Inside a model aircraft's motor, this piece joins the wound stator and both shaft bearings to the rear of the motor. Heights count from its rear face, which lies on a plate with a 38 H8 bore; 3.5 mm of that bore is free for centring. Four M5 screws come from behind on a 48 mm circle at 45°, and two M4 screws on a 50 mm circle at 90° and 270°. The stator stack has a 56 mm bore and runs from height 11 to 31, within 0.1 mm. A half-round tongue of 5.9 mm diameter, centred at radius 29 and 31.5°, takes its torque of 7.2 N m. A springy ring with a 40.8 mm bore clamps the stack with six M4 screws on a 49 mm circle. A 6202 bearing (35 × 11) ends at height 40, and a 6002 (32 × 9) lies from -1 to 8 and is pushed forward with 315 N; each can also press sideways with 650 N. The stator sheds about 290 W; 300 pieces a year.

Everything here must share one axis, so it is one turned piece with threads from both ends. I choose 7075-T6 because it conducts the stator's heat, holds small threads well and weighs about a third of steel.

The stack slides on a 55.96 mm seat and rests on a 61 mm shoulder. A relief of 1 × 0.3 mm at the shoulder lets the sheets' sharp bore lie flat. The seat ends at height 30.7, 0.3 mm under the stack's front, so the clamping ring always presses on the stack before it seats on the carrier. A groove of 3 mm radius takes the tongue.

Above the seat only a 40 mm tube goes on, which passes through the clamping ring. The bearing seats are 34.98 and 31.98 mm, for a light press. Warmed by 50 K, the carrier outgrows the steel rings by about 0.02 mm and the press is gone, so retaining compound must hold them too. The 28 mm bore between them leaves shoulders of 3.5 and 2 mm, and the rear one takes the thrust. A 37.96 mm spigot, 3 mm long, centres the carrier in the plate.

CAD program (build123d, mm):

```python
"""Stator carrier. Its rear face lies at z = 0; names that end in _Z count from the motor's mounting face, 10 mm behind it."""

from math import cos, radians, sin, tan
from build123d import *

LEAD_IN = 0.5
EDGE = 0.3
TAP_DRILL = {3: 2.5, 4: 3.3, 5: 4.2}
TAP_RUN_OUT = 3
DRILL_POINT = 140
MOUNT_T = 5
ARMS = 4
ARM_ANGLE = 45
MOUNT_SCREW_CIRCLE = 48
BACK_Z = MOUNT_T
BACK_WEB = 5
BACK_BORE = 38
BACK_SCREW_CIRCLE = 50
BACK_SCREW_ANGLES = (90, 270)
STATOR_BORE = 56
STACK_Z = 21
SHEET_T = 0.2  # for 2,240 Hz: about 240 W of iron loss at full speed
SHEETS = 100
STACK_H = SHEETS * SHEET_T
KEY_ANGLE = 31.5  # the tooth that carries the key
KEY_D = 6  # groove for the half-round tongue that takes the torque
KEY_R = 29
CARRIER_Z = BACK_Z + BACK_WEB
CARRIER_D = 61
SPIGOT_H = 3
SPIGOT_PLAY = 0.04
SEAT_PLAY = 0.04  # filled with retaining compound, which leads the heat across
SEAT_SHORT = 0.3  # the stack is bonded to height within 0.1; the springy clamp ring dishes by 0.14 to 0.46, and then seats
RELIEF_W, RELIEF_DEPTH = 1, 0.3  # lets the stack's sharp bore lie flat on the shoulder
TUBE_D = 40
TUBE_STEP = (39, 3)  # diameter and length of its end
TUBE_BORE = 28
TUBE_END_Z = 50
MOUNT_THREAD = 12
BACK_THREAD = 9
STATOR_THREAD = 10
STATOR_SCREWS = 6
STATOR_SCREW_CIRCLE = 49
FRONT_BEARING = (35, 11, 21.4)
REAR_BEARING = (32, 9, 20.4)
FRONT_BEARING_Z = TUBE_END_Z - FRONT_BEARING[1]
REAR_BEARING_Z = 9
BEARING_PRESS = 0.02  # an N7 seat; it closes the races, so the bearings have C3 clearance


def polar(r, angle, z=0):
    return (r * cos(radians(angle)), r * sin(radians(angle)), z)


def outline(points, plane=Plane.XZ):
    """A closed sketch through points; a third number is the radius of the arc that leads to its point."""
    with BuildSketch(plane) as sketch:
        with BuildLine():
            for start, end in zip(points, [*points[1:], points[0]]):
                if len(end) == 3:
                    RadiusArc(start[:2], end[:2], end[2])
                else:
                    Line(start[:2], end)
        make_face()
    return sketch.sketch


def blind_thread(size, depth, z, way):
    """A tapped blind hole that starts at height z and runs up (way 1) or down (-1), with its drilled run-out."""
    core, drilled = TAP_DRILL[size] / 2, depth + TAP_RUN_OUT
    points = [(0, 0), (size / 2, 0), (size / 2, depth), (core, depth), (core, drilled), (0, drilled + core / tan(radians(DRILL_POINT / 2)))]
    with BuildPart() as hole:
        revolve(outline([(r, z + way * h) for r, h in points]))
    return hole.part


SHOULDER_H = STACK_Z - CARRIER_Z
SEAT_END_H = SHOULDER_H + STACK_H - SEAT_SHORT
TUBE_H = TUBE_END_Z - CARRIER_Z
SPIGOT_R, SEAT_R = (BACK_BORE - SPIGOT_PLAY) / 2, (STATOR_BORE - SEAT_PLAY) / 2
CARRIER_REAR = [(SPIGOT_R - LEAD_IN, -SPIGOT_H), (SPIGOT_R, LEAD_IN - SPIGOT_H), (SPIGOT_R, 0), (CARRIER_D / 2 - EDGE, 0), (CARRIER_D / 2, EDGE)]
CARRIER_FRONT = [(CARRIER_D / 2, SHOULDER_H), (SEAT_R, SHOULDER_H), (SEAT_R, SEAT_END_H - LEAD_IN), (SEAT_R - LEAD_IN, SEAT_END_H), (TUBE_D / 2, SEAT_END_H),
                 (TUBE_D / 2, TUBE_H - TUBE_STEP[1] - LEAD_IN), (TUBE_STEP[0] / 2, TUBE_H - TUBE_STEP[1]), (TUBE_STEP[0] / 2, TUBE_H - LEAD_IN),
                 (TUBE_STEP[0] / 2 - LEAD_IN, TUBE_H)]
FRONT_SEAT_R, FRONT_STOP_H = (FRONT_BEARING[0] - BEARING_PRESS) / 2, FRONT_BEARING_Z - CARRIER_Z
REAR_SEAT_R, REAR_STOP_H = (REAR_BEARING[0] - BEARING_PRESS) / 2, REAR_BEARING_Z + REAR_BEARING[1] - CARRIER_Z
FRONT_SEAT = [(FRONT_SEAT_R + LEAD_IN, TUBE_H), (FRONT_SEAT_R, TUBE_H - LEAD_IN), (FRONT_SEAT_R, FRONT_STOP_H), (TUBE_BORE / 2, FRONT_STOP_H)]
REAR_SEAT = [(TUBE_BORE / 2, REAR_STOP_H), (REAR_SEAT_R, REAR_STOP_H), (REAR_SEAT_R, LEAD_IN - SPIGOT_H), (REAR_SEAT_R + LEAD_IN, -SPIGOT_H)]

with BuildPart() as carrier:
    revolve(outline(CARRIER_REAR + CARRIER_FRONT + FRONT_SEAT + REAR_SEAT))
    with BuildSketch(Plane.XY.offset(SHOULDER_H)):
        Circle(CARRIER_D)
        Circle(SEAT_R - RELIEF_DEPTH, mode=Mode.SUBTRACT)
    extrude(amount=RELIEF_W, mode=Mode.SUBTRACT)
    with BuildSketch(Plane.XY.offset(SHOULDER_H)):
        with PolarLocations(KEY_R, 1, KEY_ANGLE):
            Circle(KEY_D / 2)
    extrude(amount=STACK_H, mode=Mode.SUBTRACT)
    with PolarLocations(STATOR_SCREW_CIRCLE / 2, STATOR_SCREWS):
        add(blind_thread(4, STATOR_THREAD, SEAT_END_H, -1), mode=Mode.SUBTRACT)
    with PolarLocations(MOUNT_SCREW_CIRCLE / 2, ARMS, ARM_ANGLE):
        add(blind_thread(5, MOUNT_THREAD, 0, 1), mode=Mode.SUBTRACT)
    with Locations(*[polar(BACK_SCREW_CIRCLE / 2, a) for a in BACK_SCREW_ANGLES]):
        add(blind_thread(4, BACK_THREAD, 0, 1), mode=Mode.SUBTRACT)

result = carrier.part
```
